A robot's elbow piece turns about a cross axis on the upper arm's head (radius 55, within x ±41) and carries the forearm's roll drive; sizes are in mm from the elbow axis, y along the forearm, z up. It holds the elbow drive at x 53 (96 pilot, eight M4 and a 4 mm dowel on 106), a bearing trunnion at x −53 (60 pilot, six M4 on 70), the roll reducer at y 100 on an axis at z 70 (64 body, twelve M3 and a 3 mm dowel on 74), and its belt motor's plate at y 45, z 115 (M4 at x ±33). It swings 98° up and 75° down onto two 80 × 18 × 10 pads taking 9 J, with 82 N m at peak; behind that plate, a cover screws on at x ±55, y −52 and 30, over the motor, two 20 × 52 terminal blocks, an M4 earth lug and an 11 mm cable bundle that twists along the roll axis from a saddle at y −48 (M3 at x ±12), 120 a year.

Two axes at right angles, 70 mm apart, must sit in one stiff piece. I put a fork below for the elbow and a closed nose in front for the roll reducer, with an open deck behind for wiring.

Such a shape suits sand casting in A356, T6, on its side round two cores: one forms the fork, the other the belt's room. The room's sides and roof are about 6 mm thick; its rear wall is 9 and its front wall 12, for the threads.

The fork's cheeks are 10.5 mm thick, from x 42.5 to 53, so they clear the arm's head. At peak each drive screw carries 82 / 0.053 / 8 = 193 N.

The deck is milled flat at z 64. The cable bundle would then turn only half a millimetre above it, so a trough 2 mm deep runs beneath.

All seats are machined but the two stop pads', which stay as cast. The reducer's dowel stands in a radial slot, because its pilot already places it.

CAD program (FreeCAD, mm):

```python
"""Elbow housing."""

import math
import FreeCAD as App
import Part
from FreeCAD import Vector

PITCH = {2.5: 0.45, 3: 0.5, 4: 0.7, 5: 0.8, 6: 1, 8: 1.25, 10: 1.5, 12: 1.75, 14: 1, 16: 1.5, 25: 1.5}
LEAD_IN = 0.5  # chamfer at the mouth of every seat
PILOT_PLAY = 0.04
DOWEL_DEEP = 5
SLOT_REACH = 0.5  # a dowel that only clocks stands in a slot, which takes this much of pitch error either way
ZERO_D, WRIST_ZERO_D = 4, 3  # each axis is mastered with a gauge pin, in two reamed holes that line up at its zero
DRAFT = 1.2
DRILL_POINT = 140
SPOT_CLEAR = 4  # a hole also clears this much of a cast face above its level
WAYS = {"+X": (1, 0, 0), "-X": (-1, 0, 0), "+Y": (0, 1, 0), "-Y": (0, -1, 0), "+Z": (0, 0, 1), "-Z": (0, 0, -1)}
CENTRE = [(0, 0)]


def polar(r, angle):
    return r * math.cos(math.radians(angle)), r * math.sin(math.radians(angle))


def ring(pcd, count, start=0, at=(0, 0)):
    return [(at[0] + u, at[1] + v) for u, v in (polar(pcd / 2, start + 360 * k / count) for k in range(count))]


def grid(us, vs):
    return [(u, v) for v in vs for u in us]


def mouths(face, level, points, frame):
    """The place of each hole's mouth, with z pointing out of it."""
    turn, places = App.Rotation(Vector(0, 0, 1), Vector(*WAYS[face])), []
    axis = "XYZ".index(face[1])
    for point in points:
        at = Vector(*point[:axis], level, *point[axis:])
        places.append(frame * App.Placement(at, turn))
    return places


def drilling(kind, d, depth):
    """Diameter and full depth of the drill that makes these holes."""
    if kind in ("tap", "thread"):
        return round((d - PITCH[d]) * 20) / 20, depth + (3 if kind == "tap" else 2.5) * PITCH[d]
    return (round(d) - (0.2 if d < 13 else 0.25) if kind == "ream" else d), depth + 0.5


def hole_shape(kind, d, depth):
    r, (core, deep) = d / 2, drilling(kind, d, depth)
    wall = [(r, SPOT_CLEAR), (r, -depth)]
    if kind == "seat":
        wall[:1] = [(r + 2 * LEAD_IN, SPOT_CLEAR), (r + 2 * LEAD_IN, LEAD_IN), (r, -LEAD_IN)]
    if kind in ("round", "seat"):
        floor = [(0, -depth)]
    else:
        floor = [(core / 2, -depth)] * (core < d) + [(core / 2, -deep), (0, -deep - core / 2 / math.tan(math.radians(DRILL_POINT / 2)))]
    points = [Vector(u, 0, v) for u, v in [(0, SPOT_CLEAR), *wall, *floor, (0, SPOT_CLEAR)]]
    return Part.Face(Part.makePolygon(points)).revolve(Vector(0, 0, 0), Vector(0, 0, 1), 360)


def holes(kind, face, level, points, d, depth, frame=App.Placement()):
    """The cutters for a group of holes."""
    shape = hole_shape(kind, d, depth)
    return [shape.transformed(place.toMatrix()) for place in mouths(face, level, points, frame)]


def track(corners):
    """An outline round corner circles (x, y, radius), anticlockwise; a hollow corner has a negative radius. Gives each corner's first and last point."""
    leave, meet = [], []
    for (x0, y0, r0), (x1, y1, r1) in zip(corners, corners[1:] + corners[:1]):
        normal = math.degrees(math.atan2(y1 - y0, x1 - x0) - math.acos(round((r0 - r1) / math.hypot(x1 - x0, y1 - y0), 12)))
        u, v = polar(1, normal)
        leave.append((x0 + r0 * u, y0 + r0 * v))
        meet.append((x1 + r1 * u, y1 + r1 * v))
    return list(zip(meet[-1:] + meet[:-1], leave))


def loop(corners, frame=App.Placement()):
    """The wire of an outline, drawn in the XY plane of a frame."""
    edges = []
    if len(corners) == 1:
        x, y, r = corners[0]
        edges.append(Part.makeCircle(r, Vector(x, y, 0)))
    else:
        ends = track(corners)
        for (x, y, r), (a, b), (following, _) in zip(corners, ends, ends[1:] + ends[:1]):
            if r:
                first, last = [math.degrees(math.atan2(v - y, u - x)) for u, v in (a, b)]
                edges.append(Part.makeCircle(r, Vector(x, y, 0), Vector(0, 0, 1), first, first + (last - first) % 360))
            if math.dist(b, following) > 1e-6:
                edges.append(Part.LineSegment(Vector(*b, 0), Vector(*following, 0)).toShape())
    return Part.Wire(edges).transformed(frame.toMatrix())


def inset(corners, by):
    """The outline moved inwards; sharp corners stay sharp."""
    moved = [(x, y, r - by) for x, y, r in corners]
    if len(corners) == 1:
        return moved
    drawn = []
    for (x, y, r), ((u0, v0), (u1, v1)) in zip(moved, track(moved)):
        if r < 0:
            k = 1 / (1 + ((u0 - x) * (u1 - x) + (v0 - y) * (v1 - y)) / r ** 2)
            x, y, r = x + k * (u0 + u1 - 2 * x), y + k * (v0 + v1 - 2 * y), 0
        drawn.append((x, y, r))
    return drawn


def rect(x0, x1, y0, y1, r=0):
    return [(x0 + r, y0 + r, r), (x1 - r, y0 + r, r), (x1 - r, y1 - r, r), (x0 + r, y1 - r, r)]


def slot(a, b, width):
    return [(*a, width / 2), (*b, width / 2)]


def dowel_slot(datum, at, d):
    """The slot for a dowel; it points at the pilot or the first dowel, which places the part."""
    along = (Vector(*at, 0) - Vector(*datum, 0)).normalize() * SLOT_REACH
    return slot(*[(at[0] + way * along.x, at[1] + way * along.y) for way in (-1, 1)], d + PILOT_PLAY)


def side(x):
    """The plane across X at x, with (y, z) as its axes."""
    return App.Placement(Vector(x, 0, 0), App.Rotation(Vector(1, 1, 1), 120))


def across(y):
    """The plane across Y at y, with (x, z) as its axes."""
    return App.Placement(Vector(0, y, 0), App.Rotation(Vector(1, 0, 0), 90))


def slab(corners, half, edge=0):
    """An outline on the parting plane, drawn out to both sides with draft."""
    end = inset(corners, half * math.tan(math.radians(DRAFT)))
    body = Part.makeLoft([loop(end, side(-half)), loop(corners, side(0)), loop(end, side(half))], True, True)
    if edge:
        body = body.makeFillet(edge, [e for e in body.Edges if abs(e.CenterOfMass.x) > half - 0.01])
    return body


def sideways(corners, x0, x1, draft=2):
    """A drafted pad, pocket or core print from x0 to x1; the outline is (y, z) at x0."""
    end = inset(corners, abs(x1 - x0) * math.tan(math.radians(draft)))
    return Part.makeLoft([loop(corners, side(x0)), loop(end, side(x1))], True, True)


UPPER_ARM = 295
ELBOW_OFFSET = 70
ELBOW_RANGE = (-75, 98)
GEAR_17 = dict(pcd=74, count=12, m=3, body=64, depth=28.5)


def flange_ring(gear, at=(0, 0)):
    return ring(gear["pcd"], gear["count"], at=at)


def case_dowel(gear, turn=0, way=1, at=(0, 0)):
    """A case's dowel stands half a pitch from its first screw, which lies at the angle turn."""
    return ring(gear["pcd"], 1, turn + way * 180 / gear["count"], at)


def case_slot(gear, turn=0, way=1, at=(0, 0)):
    """The pilot places a case; its dowel only clocks it, in a radial slot."""
    return dowel_slot(at, *case_dowel(gear, turn, way, at), gear["m"])


SMALL = dict(pilot=96, flange=114, pcd=106, m=4)
CARTRIDGE_SCREWS, CARTRIDGE_DOWEL = 8, 4


def cartridge_ring(drive, at=(0, 0)):
    return ring(drive["pcd"], CARTRIDGE_SCREWS, 180 / CARTRIDGE_SCREWS, at)


def cartridge_dowel(drive, face, level, angle, at=(0, 0)):
    return holes("ream", face, level, ring(drive["pcd"], 1, angle, at), CARTRIDGE_DOWEL, DOWEL_DEEP)


STOCK = 2  # machining allowance on the castings
FOOT_REACH = 7


def feet(points, size):
    return [(x, y + way * (size[1] / 2 + FOOT_REACH)) for x, y in points for way in (-1, 1)]


HEAD = (0, UPPER_ARM)
HUB_R = 67
HEAD_R = 55
ARM_ROOT, ARM_NECK = (45, 75), (32, 234)  # half depth and height where the shank leaves the hub and meets the head
ARM_SIDE = [(0, 0, HUB_R), (ARM_ROOT[0] + 60, ARM_ROOT[1], -60), (ARM_NECK[0] + 35, ARM_NECK[1], -35), (*HEAD, HEAD_R), (-ARM_NECK[0] - 35, ARM_NECK[1], -35), (-ARM_ROOT[0] - 60, ARM_ROOT[1], -60)]
STOP_PAD = (80, 18)
STOP_PAD_T = 10
STOP_PAD_SCREWS = grid((-20, 20), (0,))
OVERRUN = 1.5
STOP_BOSS = 1


def pad_seat(way, height, thick=STOP_PAD_T):
    """The seat of a pad that touches the shank's front (1) or back (-1) at this height; z points at the arm, and y up it on the front."""
    (_, low), (high, _) = track(ARM_SIDE)[1:3]
    lean = math.atan2(high[0] - low[0], high[1] - low[1])
    at = Vector(0, way * (low[0] + (height - low[1]) * math.tan(lean)), height)
    turn = App.Rotation(Vector(1, 0, 0), way * (90 - math.degrees(lean)))
    return App.Placement(at, turn) * App.Placement(Vector(0, 0, -thick), App.Rotation())


def on_seat(seat, along, up=-STOP_BOSS):
    """A corner (y, z, 0) on the face from which a pad's seat rises."""
    at = seat.multVec(Vector(0, along, up))
    return at.y, at.z, 0


def pad_holes(seat):
    return holes("tap", "+Z", 0, STOP_PAD_SCREWS, 4, 7, seat)


def pad_boss(seat):
    w, h = STOP_PAD[0] + 1, STOP_PAD[1] + 1
    return Part.makeBox(w, h, 3, Vector(-w / 2, -h / 2, -3)).transformed(seat.toMatrix())


FORK_IN, FORK_OUT = 42.5, 53
ELBOW_ZERO = 47
ELBOW_TRUNNION_PCD = 70
ELBOW_TRUNNION_PILOT = 60
ELBOW_HALF, ELBOW_BACK, ELBOW_SILL, ELBOW_DECK, ELBOW_TOP = 66, -68, 22, 64, 145
BULKHEAD, ROLL_SEAT = 45, 100
ROLL_CENTRES = 45
ROLL_AXIS, ROLL_MOTOR = (0, ELBOW_OFFSET), (0, ELBOW_OFFSET + ROLL_CENTRES)
NOSE = [(38, ELBOW_HALF - 0.5, ELBOW_TOP, 15), (74, 62, ELBOW_TOP, 24), (106, 46, 116, 43)]  # y, half width, top, corner radius
ROLL_PLATE_EARS = 33
HOOD_SCREWS = grid((-55, 55), (-52, 30))
ELBOW_TERMINAL_SIZE, ELBOW_TERMINALS_AT = (20, 52, 16), grid((-34, 34), (-7,))
SADDLE_Y = -48
SADDLE_X = 12
SADDLE_W = 10
TROUGH, TROUGH_DEEP = rect(-8, 8, SADDLE_Y + SADDLE_W / 2 + 1, 30, 6.5), 2
ELBOW_PADS = [
    App.Placement(Vector(0, 0, 0), App.Rotation(Vector(1, 0, 0), way * OVERRUN - limit))
    * App.Placement(Vector(0, 0, -UPPER_ARM), App.Rotation())
    * pad_seat(way, height)
    for limit, way, height in zip(ELBOW_RANGE, (1, -1), (222, 231))]
ROLL_SLOT = case_slot(GEAR_17, 90, -1, ROLL_AXIS)
ELBOW_HOLES = dict(
    right_face=holes("round", "+X", FORK_OUT + STOCK, CENTRE, SMALL["flange"] + 4, STOCK),
    drive_seat=holes("seat", "+X", FORK_OUT, CENTRE, SMALL["pilot"], FORK_OUT - FORK_IN + 1),
    drive=holes("thread", "+X", FORK_OUT, cartridge_ring(SMALL), SMALL["m"], FORK_OUT - FORK_IN),
    drive_dowel=cartridge_dowel(SMALL, "+X", FORK_OUT, 270),
    left_face=holes("round", "-X", -FORK_OUT - STOCK, CENTRE, SMALL["flange"] + 4, STOCK),
    pin_seat=holes("seat", "-X", -FORK_OUT, CENTRE, ELBOW_TRUNNION_PILOT, FORK_OUT - FORK_IN + 1),
    pin=holes("thread", "-X", -FORK_OUT, ring(ELBOW_TRUNNION_PCD, 6), 4, FORK_OUT - FORK_IN),
    zero=holes("ream", "-X", -FORK_OUT, [(ELBOW_ZERO, 0)], ZERO_D, FORK_OUT - FORK_IN + 1),
    roll_seat=holes("seat", "+Y", ROLL_SEAT, [ROLL_AXIS], GEAR_17["body"] + PILOT_PLAY, GEAR_17["depth"] + 2),
    roll=holes("tap", "+Y", ROLL_SEAT, flange_ring(GEAR_17, ROLL_AXIS), 3, 8),
    roll_zero=holes("ream", "+Z", ELBOW_TOP, [(0, 68)], WRIST_ZERO_D, 3),  # a bridge gauge spans from here to the forearm's
    front_pad=pad_holes(ELBOW_PADS[0]),
    rear_pad=pad_holes(ELBOW_PADS[1]),
    motor=holes("thread", "-Y", BULKHEAD, grid((-ROLL_PLATE_EARS, ROLL_PLATE_EARS), ROLL_MOTOR[1:]), 4, 9),
    hood=holes("tap", "+Z", ELBOW_DECK, HOOD_SCREWS, 4, 8),
    earth=holes("tap", "+Z", ELBOW_DECK, [(-54, -32)], 4, 8),
    terminals=holes("tap", "+Z", ELBOW_DECK, feet(ELBOW_TERMINALS_AT, ELBOW_TERMINAL_SIZE), 3, 6),
    saddle=holes("tap", "+Z", ELBOW_DECK, grid((-SADDLE_X, SADDLE_X), (SADDLE_Y,)), 3, 7))


def nose_section(y, half, top, r, wall=0):
    """A section of the housing's nose; top and bottom fall away from the parting."""
    low, fall = ELBOW_SILL + 0.5 + 2.25 * wall, 0.03 * (half - r)
    half, top, r = half - wall, top - wall, r - wall
    corners = [(r - half, low + fall + r, r), (0, low, 0), (half - r, low + fall + r, r), (half - r, top - fall - r, r), (0, top, 0), (r - half, top - fall - r, r)]
    return loop(corners, across(y))


def elbow_body():
    fork_r = SMALL["flange"] / 2 + 1.5
    body = Part.makeLoft([nose_section(*row) for row in NOSE], True, True)
    body = body.common(slab(rect(BULKHEAD - STOCK - 1.5, ROLL_SEAT + STOCK + 1, 0, 160), ELBOW_HALF + 5))
    body = body.fuse(slab([(ELBOW_BACK + 12, ELBOW_SILL + 12, 12), (54, ELBOW_SILL + 6, 6), (54, ELBOW_DECK - 1, 4.5), (ELBOW_BACK + 4.5, ELBOW_DECK - 1, 4.5)], ELBOW_HALF, 2))
    body = body.fuse(slab([(0, 0, fork_r), (45, 34, 10), (-50, 34, 10)], FORK_OUT + STOCK + 0.5))
    body = body.fuse(slab(rect(52, 88, ELBOW_SILL - 0.5, 40, 2), FORK_IN))  # under the front pad
    body = body.removeSplitter()
    for way in (-1, 1):
        body = body.cut(sideways([(0, 0, fork_r + 2.5)], way * (ELBOW_HALF + 2), way * (FORK_OUT + STOCK)))
    return body


def elbow_cores():
    (nose, sill), (inner, outer) = [[on_seat(seat, along) for along in ends] for seat, ends in zip(ELBOW_PADS, ((-16, 19), (-11, 16)))]
    fork = slab([(-92, -72, 8), (nose[0] - 8, -72, 8), nose, sill, (0, 0, HEAD_R + 3), (-32, 50, 0), inner, outer, (-92, outer[1] - 8, 8)], FORK_IN)
    for seat in ELBOW_PADS:
        fork = fork.cut(pad_boss(seat))
    fork = fork.fuse(sideways([(0, 0, SMALL["pilot"] / 2 - 1.5)], FORK_IN - 2, ELBOW_HALF + 20))
    fork = fork.fuse(sideways([(0, 0, ELBOW_TRUNNION_PILOT / 2 - 1.5)], 2 - FORK_IN, -ELBOW_HALF - 20))

    room = Part.makeLoft([nose_section(*row, wall=6) for row in [(BULKHEAD + 9, 64, ELBOW_TOP, 19), NOSE[1], (88, 55, 132, 32)]], True, True)
    room = room.cut(Part.makeCylinder(HEAD_R + 18, 140, Vector(-70, 0, 0), Vector(1, 0, 0)))
    room = room.fuse(slab([(22, 63, 3), (44, 49, 3), (62, 49, 3), (62, 135.5, 3), (22, 135.5, 3)], 26))
    room = room.fuse(Part.makeCylinder(GEAR_17["body"] / 2 - STOCK, 50, Vector(ROLL_AXIS[0], 80, ROLL_AXIS[1]), Vector(0, 1, 0)))
    return [fork.removeSplitter(), room.removeSplitter()]


elbow = elbow_body()
for core in elbow_cores():
    elbow = elbow.cut(core)
elbow = elbow.cut(Part.makeBox(200, 50, 300, Vector(-100, ROLL_SEAT, -100)))
elbow = elbow.cut(Part.makeBox(160, BULKHEAD + 80, 100, Vector(-80, -80, ELBOW_DECK)))
deck = App.Placement(Vector(0, 0, ELBOW_DECK), App.Rotation())
elbow = elbow.cut(Part.Face(loop(TROUGH, deck)).extrude(Vector(0, 0, -TROUGH_DEEP)))
for group in ELBOW_HOLES.values():
    for hole in group:
        elbow = elbow.cut(hole)
elbow = elbow.cut(Part.Face(loop(ROLL_SLOT, across(ROLL_SEAT))).extrude(Vector(0, -DOWEL_DEEP, 0)))

result = elbow.removeSplitter()
Part.show(result)
```
